- Holds a 40 kHz ultrasonic transducer in a drone's belly, so that its ringing doesn't pass into the shell and motor noise doesn't reach it.
- Datum: the upper face of a flat ring, 7.2 to 11.4 mm in diameter, on which this part stands; heights upward.
- Collar round it: bore 12.2 mm, up to 1.9 mm.
- Transducer: 9.8 mm across, 4 mm long, 0.7 g, sounding downward through the ring. It must not touch the ring.
- A metal plate with a 14.6 mm hole surrounds the place from 3.2 to 3.8 mm; a circuit board lies at 5.7 mm, and a chip under it reaches down to 4.7 mm, its edge 6 mm from the axis. All three move 0.6 mm together.
- The ring is loose, and this part must keep it down.
- Pushed together by hand, no glue; 0 to 40 °C.
- 200,000 a year.

Silicone is soft enough to break the path of the sound, and stays so from 0 to 40 °C. The sleeve is a plain turned shape, pressed in a rubber mould.

Friction does all the holding. The outside is 12.45 mm and the bore 9.55 mm, each 0.25 mm tighter than what it meets. So a wall of 1.45 mm is squeezed into the 1.2 mm between transducer and collar. That grips both parts and keeps the loose ring on its seat.

At the bottom a lip, 0.6 mm thick, reaches in to 8.2 mm diameter. The transducer rests on it and never touches the ring, while its middle sounds freely.

The sleeve is 3.6 mm high. It rises above the collar to hold most of the transducer's length, and keeps about 1 mm from the plate's hole. A bevel outside at the bottom and a flare at the top of the bore ease the two pushes.

The chip sets this height. When the board sinks by 0.6 mm, its chip comes down to 4.7 - 0.6 = 4.1 mm, over the sleeve's top edge, which reaches 6.2 mm from the axis. It would press 0.1 mm into a sleeve 4.2 mm high, and the squeeze adds to that. Silicone keeps its volume, so where collar and transducer press the wall from 1.45 to 1.2 mm, over 1.3 mm of height, it can push the top up by 1.3 - 1.3 x 1.2 / 1.45 = 0.2 mm. Even 3.9 mm would then leave no gap. The height of 3.6 mm leaves 4.1 - 3.6 - 0.2 = 0.3 mm free, and with the flare starting at 3.2 mm the bore still holds 2.6 mm of the transducer's 4 mm.

The model, in OpenSCAD:

```openscad
// Ranger sleeve.

$fn = 96;

collar_d = 12.2;
ranger_d = 9.8;
sleeve_squeeze = 0.25;  // on each of its two diameters

r = (collar_d + sleeve_squeeze) / 2;
bore = (ranger_d - sleeve_squeeze) / 2;

module sleeve() {
    // the top stays clear of the chip, which sinks to 4.1, though the squeeze lifts it by 0.2
    rotate_extrude()
        polygon([
            [4.1, 0], [r - 0.4, 0], [r, 0.4], [r, 3.6],
            [5.2, 3.6], [bore, 3.2], [bore, 0.6], [4.1, 0.6]
        ]);
}

sleeve();
```
